This is the moving plate of a 92 mm spring-applied brake: nine springs on PCD 80 push it with 558 N against a lining of 53 to 70 mm diameter, and a ring magnet with its coil between 47 and 68 mm pulls it back by 0.2 mm. With the magnet's axis as datum, three guide posts of 7.8 mm stand on PCD 80 at 72, 192 and 312°, and three screw heads, 8.5 mm wide and 5 mm high, lie on the pole face on the same circle at 0, 120 and 240°. A 26 mm shaft passes through; its 45 mm hub and a clip reach 2.4 mm beyond the lining's face. It takes 6 N m, and 2,000 a year are built.

The plate must carry flux and lie flat on the pole, so it is mild steel S235: laser cut, milled, then ground on both faces.

It is 92 mm across, like the magnet, and 7.5 mm thick. The 34 mm bore clears the shaft and leaves steel over the magnet's inner pole, inside the coil's 47 mm.

The hub and its clip would hit a flat plate. A recess of 54 mm, 3.5 mm deep, gives them about 1 mm of room and still leaves 4 mm of steel for the flux.

Three 8 mm holes slide on the posts and pass on the 6 N m, about 50 N at each. Three notches, 10 mm wide and open to the rim, let the screw heads in. They end at a radius of 35 mm, just where the lining ends, so they cost no friction face.

CAD program (build123d, mm):

```python
"""Armature."""

from math import cos, radians, sin
from build123d import *

BRAKE_D = 92
BRAKE_BORE = 34
BRAKE_PCD = 80
ARMATURE_T = 7.5
ARMATURE_RECESS = 3.5
PRESSURE_ID = 54
SPACER_D = 8
HEAD_NOTCH = 10
MOUNT_ANGLES = [120 * k for k in range(3)]
SPACER_ANGLES = [a + 72 for a in MOUNT_ANGLES]


def polar(r, angle, z=None):
    flat = (r * cos(radians(angle)), r * sin(radians(angle)))
    return flat if z is None else (*flat, z)


def around(r, angles, z=0):
    return [Location(polar(r, a, z), (0, 0, a)) for a in angles]


def brake_plate_outline(bore, holes=None):
    """The armature's outline: notched for the heads of the three screws."""
    with BuildSketch() as sketch:
        Circle(BRAKE_D / 2)
        Circle(bore / 2, mode=Mode.SUBTRACT)
        with Locations(around(BRAKE_PCD / 2 + HEAD_NOTCH / 2, MOUNT_ANGLES)):
            SlotCenterToCenter(HEAD_NOTCH, HEAD_NOTCH, mode=Mode.SUBTRACT)
        if holes:
            with Locations(around(BRAKE_PCD / 2, SPACER_ANGLES)):
                Circle(holes / 2, mode=Mode.SUBTRACT)
    return sketch.sketch


with BuildPart() as armature:
    extrude(brake_plate_outline(BRAKE_BORE, SPACER_D), ARMATURE_T)
    with Locations((0, 0, ARMATURE_T)):
        Hole(PRESSURE_ID / 2, ARMATURE_RECESS)

result = armature.part
```
